A chair's four tubular legs end open, just above the floor. Each needs a foot that closes the tube and slides without marking.

- The leg is oval steel tube, 30 x 15 mm outside, with a raw 27 x 12 mm bore that varies a little.
- It meets the floor 12.8° off upright, leaning in the direction of its 15 mm side. It also leans 1° in the direction of its 30 mm side, to the left on two legs and to the right on the other two.
- The tube's end should stay 3 to 6 mm off the floor, measured at its centre.
- Up to 600 N comes down on one foot, on carpet or hard floor.
- The foot must stay in when the chair is lifted or dragged, with no screw or glue.
- 80,000 are needed a year, and any foot should fit any leg.

HDPE slides well, is softer than a floor finish, and can be pressed into a rough bore. At 80,000 a year it is injection moulded, parted at the shoulder.

The head follows the tube's 30 x 15 outline. Its sole is cut at 12.8°, so it lies flat fore and aft, 4 mm thick under the centre. I leave out the 1° sideways lean. Including it would need a left and a right foot, and ignoring it lifts one edge by only about 0.5 mm. The sole's edge is rounded by 1 mm so that it doesn't catch on carpet.

The 18 mm stem is smaller than the bore and hollow, with walls of about 2 mm that cool evenly. Ten slim ribs do the gripping. At the shoulder they stand 0.25 mm proud of the bore, so they crush to suit each tube. Their last 3 mm taper to lead the stem in.

The model, in CadQuery:

```python
"""Glide."""

from math import atan2, degrees
import cadquery as cq

OVAL_W = 30
OVAL_H = 15
OVAL_WALL = 1.5
FOOT_Y = 213
HOOP_Y = 101
HOOP_H = 492
SOLE = 4
STEM = 18
STEM_WALL = 2
STEM_PLAY = 0.3
STEM_GRIP = 0.25
RAKE = degrees(atan2(FOOT_Y - HOOP_Y, HOOP_H))
head = SOLE
rake = RAKE

flat, bore = OVAL_W - OVAL_H, OVAL_H / 2 - OVAL_WALL
reach = bore + STEM_GRIP - 1
ribs = [(i * flat / 2, s * reach) for i in (-1, -1 / 3, 1 / 3, 1) for s in (1, -1)] + [(s * (flat / 2 + reach), 0) for s in (1, -1)]

ground = (
    cq.Workplane("XY")
    .box(2 * OVAL_W, 2 * OVAL_W, 20, centered=(True, True, False))
    .translate((0, 0, -20))
    .rotate((0, 0, 0), (1, 0, 0), rake)
    .translate((0, 0, -head))
)
stopper = (
    cq.Workplane("XY")
    .slot2D(OVAL_W, OVAL_H)
    .extrude(-2 * head, taper=3)
    .cut(ground)
    .faces("<Z")
    .edges()
    .fillet(1)
)

outer = 2 * (bore - STEM_PLAY)
inner = 2 * (bore - STEM_PLAY - STEM_WALL)
stem = cq.Workplane("XY").slot2D(flat + outer, outer).extrude(STEM, taper=1)
hollow = (
    cq.Workplane("XY", origin=(0, 0, STEM))
    .slot2D(flat + inner, inner)
    .extrude(-STEM, taper=1)
)

rib = (
    cq.Workplane("XZ")
    .polyline([(0, 0), (1, 0), (0.85, STEM - 4), (0.2, STEM - 1), (0, STEM - 1)])
    .close()
    .revolve(360, (0, 0, 0), (0, 1, 0))
    .val()
)
grips = cq.Workplane("XY").pushPoints(ribs).eachpoint(lambda loc: rib.moved(loc))

result = stopper.union(stem).cut(hollow).union(grips)
```
